Folding about a vertical axis, the right wing of a small flying robot carries a tilting lift duct. This part holds both servos (22.8 x 12.2 x 28.5 mm). From the fold axis, x outward, y back, z up: the fold servo's bottom is at z 22, output down, long end outward, in a fork open from z -7 to 26.7, whose upper arm turns on a sleeve that a 2 mm screw on the fold axis clamps to this part; the tilt servo's axis is at y 13, z 7, its bottom at x 20.4, output outward, long end back. The duct's bearing collar seats at x 38, with screws 11.8 mm from the tilt axis, 60 and 105 degrees up and down from rearward. A front panel seats at y -10.8, screws at (x, z) -3.3, 10.5; 38.3, 9; 38.3, 22.5. Swept 25 degrees forward, the wing must stop on a block at x -17.4 to -13, z 22 to 26.7, front face y -7, under 0.69 N m. Net lift is 7.3 N at x 89; motor leads pass along it. Yearly need: 20.

Lift at the duct bends the wing with 7.3 N x 89 mm = 0.65 N m. The fold joint takes it as a couple of 17 N between the fork's arms, 37.5 mm apart, so I wrap the fold servo: a 4.4 mm floor above, hollowed from within to a 1.6 mm skin outward of the pivot, a post outside, and a strap round its middle.

The tilt servo lies in a closed box with walls of about 1.5 mm. At its mouth, flanges 2.4 mm thick reach above and below for the collar's four screws, so the duct's load goes into the box and not into the servo.

A tooth grows from the floor's round end and meets the block about 14.75 mm from the fold axis, where 0.69 N m presses with 47 N. Floor, tooth and upper lead eye end in one plane. That plane goes on the bed of the filament printer; the rest needs some support. ABS keeps the wing light. A second eye under the tilt box guides the motor leads, and an outer arm carries the panel's far edge.

CAD program (CadQuery, mm):

```python
"""Right wing body. Drawn as the left one, from the fold axis with x outward, and mirrored at the end: in the result outward is -x."""

import math
import cadquery as cq


def both(half):
    return (-half, half)


PILOT = 1.6
CLEAR = 2.2
LEAD_IN = 0.3
PLAY = 0.3  # between faces that move past each other
IDLER_SLEEVE = 2
BREAK = 0.8  # radius of outside corners
FAR = 200  # past every face of a piece
CASE_X = (-6, 16.8)
CASE_HALF = 6.1
TAB_X, TAB_Z, TAB_HOLES = (-10.7, 21.5), (17.6, 20), (-8.6, 19.4)
LEAD_Z, LEAD_HALF, LEAD_GROOVE = 3, 1.7, -8.6  # where the lead leaves the near end, and its groove in a closed pocket
SERVO_FIT, CRADLE_HALF, CRADLE_FLOOR, CRADLE_LIP, CRADLE_END = 0.15, 7.7, 4.4, 4, 23
POCKET_HALF, POCKET_START, POCKET_TOP, BOX_SKIN = 4.6, 3.5, 10, 1.6  # the hollow in the floor behind the fold servo, and the skin left there and round the tilt servo's box
ARM_HALF = 7
# a seat's z is the servo's output
FOLD_SEAT = cq.Plane(origin=(0, 0, 22), xDir=(1, 0, 0), normal=(0, 0, -1))
STRAP_Z = (6, 12.5)
TOOTH_X, TOOTH_CLEAR = (-16.5, -13), 0.5  # where tooth and block bear; from there the tooth widens into the cradle's round end
FOLD_TOOTH = [(TOOTH_X[0], -ARM_HALF), (TOOTH_X[0], -10, BREAK), (TOOTH_X[1], -12, 2), (2, -ARM_HALF), (-6, 3), (TOOTH_X[1] + TOOTH_CLEAR, -ARM_HALF, TOOTH_CLEAR)]
WING_EYE, UNDER_EYE, EYE_WALL = ((9, 18), (CRADLE_HALF, 11.5)), ((35.6, 38), (-1.2, 5.3), (-4.1, -0.7)), 1.4  # guides for the leads
TILT_SEAT = cq.Plane(origin=(20.4, 13, 7), xDir=(0, 1, 0), normal=(1, 0, 0))
PANEL_X = (0, 35)
PANEL_SEAT_Y = -10.8
PANEL_GRIP = 2
PANEL_LUGS = [((-6.5, 1), (6.5, 15)), ((34, 41.5), (4, 26))]
PANEL_SCREWS = [(x, PANEL_SEAT_Y - PANEL_GRIP, z) for x, z in ((-3.3, 10.5), (38.3, 9), (38.3, 22.5))]
COLLAR_POST, COLLAR_POST_R, COLLAR_ANGLES, COLLAR_FLANGE = 4.6, 11.8, (60, 105, -105, -60), 2.4  # the front screws clear the fold servo's cradle
COLLAR_SCREWS = [(COLLAR_POST_R * math.cos(math.radians(a)), COLLAR_POST_R * math.sin(math.radians(a))) for a in COLLAR_ANGLES]
FLANGE_REACH, FLANGE_CORNER = [max(reach) + COLLAR_POST / 2 for reach in zip(*COLLAR_SCREWS)], 3.2
RANGES = {"wing fold": (-25, 90)}


def block(x, y, z, at="XY"):
    return (
        cq.Workplane(at)
        .workplane(offset=z[0])
        .center(sum(x) / 2, sum(y) / 2)
        .rect(x[1] - x[0], y[1] - y[0])
        .extrude(z[1] - z[0])
    )


def pilot(head, into, grip, length):
    """Pilot hole with a lead-in, for a screw that passes through grip first."""
    head, into = cq.Vector(head), cq.Vector(into)
    lead_in = cq.Solid.makeCone(PILOT / 2 + LEAD_IN, PILOT / 2, LEAD_IN, head + into * grip, into)
    start = grip + LEAD_IN
    hole = cq.Solid.makeCylinder(PILOT / 2, length + 0.8 - start, head + into * start, into)
    return cq.Workplane(obj=hole.fuse(lead_in))


def servo_pocket(at, near):
    """Room for a servo, from near to its far end."""
    end, top = CASE_X[1] + SERVO_FIT, TAB_Z[0]
    side = cq.Plane(origin=at.origin, xDir=at.xDir, normal=at.yDir * -1)
    return (
        cq.Workplane(side)
        .polyline([(near, 0), (end, 0), (end, top - LEAD_IN), (end + LEAD_IN, top), (near, top)])
        .close()
        .extrude(CASE_HALF + SERVO_FIT, both=True)
    )


def tab_pilot(at):
    """The pilot for a servo's tab screw."""
    return pilot(at.toWorldCoords((TAB_HOLES[1], 0, TAB_Z[1])), at.zDir * -1, TAB_Z[1] - TAB_Z[0], 8)


def lead_groove(at):
    """In the near wall of a closed pocket: the servo's lead slides down it."""
    return block((LEAD_GROOVE, CASE_X[0]), both(LEAD_HALF), (LEAD_Z - LEAD_HALF, TAB_Z[0]), at)


half, (lug_x, lug_z) = CRADLE_HALF, PANEL_LUGS[1]
case_y = both(CASE_HALF + SERVO_FIT)
near = CASE_X[0] - SERVO_FIT

body = (
    block((LEAD_GROOVE - EYE_WALL, CRADLE_END), both(half), STRAP_Z)
    .edges("|Z")
    .fillet(2)
    .union(block((PANEL_LUGS[0][0][0], -0.3), (PANEL_SEAT_Y, 0), STRAP_Z))
    .cut(block((near, CASE_X[1]), case_y, STRAP_Z))
)

# box round the tilt servo, and the arm that carries the panel's outer edge
body = (
    body.union(block((-half, CASE_X[1] + 1.6), both(half), (-BOX_SKIN, TAB_Z[0]), TILT_SEAT))
    .union(block((LEAD_GROOVE - BOX_SKIN, -half), both(LEAD_HALF + BOX_SKIN), (BOX_SKIN, TAB_Z[0]), TILT_SEAT))
    .union(block((CASE_X[1], CRADLE_END), both(half), (8, TAB_Z[0]), TILT_SEAT))
)

# flanges above and below the box carry the bearing's collar
flange = (
    block(both(FLANGE_REACH[0]), both(FLANGE_REACH[1]), (TAB_Z[0] - COLLAR_FLANGE, TAB_Z[0]), TILT_SEAT)
    .edges("|X")
    .fillet(FLANGE_CORNER)
)
arm = (
    cq.Workplane("XY")
    .workplane(offset=5)
    .polyline([(28, PANEL_SEAT_Y), (lug_x[1], PANEL_SEAT_Y), (lug_x[1], -4.5), (PANEL_X[1] + PLAY, -4.5), (32.5, 1), (28, 1)])
    .close()
    .extrude(7)
)
body = (
    body.union(flange)
    .union(block((CRADLE_END - 1, 32.5), (-6, 6), (5, 10)))
    .union(arm)
    .union(block((PANEL_X[1] + PLAY, lug_x[1]), (PANEL_SEAT_Y, -4.5), (5, lug_z[1])))
)

# the fold servo's cradle
floor = (
    block((-half, CRADLE_END), both(half), (-CRADLE_FLOOR, 0), FOLD_SEAT)
    .edges("|Z and <X")
    .fillet(half - 0.2)
)
body = (
    body.cut(block((near, TAB_X[1] + 0.3), case_y, (TAB_Z[0], FAR), FOLD_SEAT))
    .cut(block((0, CASE_X[1] + SERVO_FIT), case_y, (0, TAB_Z[0]), FOLD_SEAT))
    .union(floor)
    .union(block((-4, CRADLE_END), both(half), (0, CRADLE_LIP), FOLD_SEAT))
    .union(block((CASE_X[1], CRADLE_END), both(half), (0, TAB_Z[0]), FOLD_SEAT))
)

# pockets for both servos
idler_head = FOLD_SEAT.toWorldCoords((0, 0, -CRADLE_FLOOR - IDLER_SLEEVE))
body = (
    body.cut(servo_pocket(FOLD_SEAT, near))
    .cut(tab_pilot(FOLD_SEAT))
    .cut(pilot(idler_head, FOLD_SEAT.zDir, IDLER_SLEEVE, 6))
    .cut(block((POCKET_START, CASE_X[1]), both(POCKET_HALF), (BOX_SKIN - CRADLE_FLOOR, POCKET_TOP), FOLD_SEAT))
    .cut(servo_pocket(TILT_SEAT, near))
    .cut(tab_pilot(TILT_SEAT))
    .cut(lead_groove(FOLD_SEAT))
    .cut(lead_groove(TILT_SEAT))
    .cut(block((LEAD_GROOVE, CASE_X[0]), (0, half), (LEAD_Z - LEAD_HALF, LEAD_Z + LEAD_HALF), TILT_SEAT))  # the tilt servo's lead
)

# the tooth that stops the fold
floor_z = (FOLD_SEAT.origin.z, FOLD_SEAT.origin.z + CRADLE_FLOOR)
tooth = (
    cq.Workplane("XY")
    .workplane(offset=floor_z[0])
    .polyline([p[:2] for p in FOLD_TOOTH])
    .close()
    .extrude(CRADLE_FLOOR)
)
for u, v, radius in (p for p in FOLD_TOOTH if len(p) == 3):
    corner = cq.selectors.NearestToPointSelector((u, v, sum(floor_z) / 2))
    tooth = tooth.edges("|Z").edges(corner).fillet(radius)
body = body.union(tooth.rotate((0, 0, 0), (0, 0, 1), -RANGES["wing fold"][0]))

# guides for the leads
(x, y), eye_z = WING_EYE, (floor_z[1] - 2.4, floor_z[1])
wing_eye = (
    block((x[0] - EYE_WALL, x[1] + EYE_WALL), (y[0] - 1, y[1] + EYE_WALL), eye_z)
    .edges("|Z")
    .fillet(BREAK)
)
body = body.union(wing_eye).cut(block(x, y, eye_z))

x, y, z = UNDER_EYE
under_eye = (
    block(x, (y[0] - EYE_WALL + 0.2, y[1] + EYE_WALL), (z[0] - EYE_WALL, z[1] + 1))
    .edges("|X")
    .fillet(BREAK)
)
body = body.union(under_eye).cut(block(x, y, z))

# screws of the panel and of the collar
for head in PANEL_SCREWS:
    body = body.cut(pilot(head, (0, 1, 0), PANEL_GRIP, 6))
body = body.cut(
    cq.Workplane(TILT_SEAT)
    .workplane(offset=TAB_Z[0] - COLLAR_FLANGE)
    .pushPoints(COLLAR_SCREWS)
    .circle(CLEAR / 2)
    .extrude(COLLAR_FLANGE)
)

result = body.mirror("YZ")
```
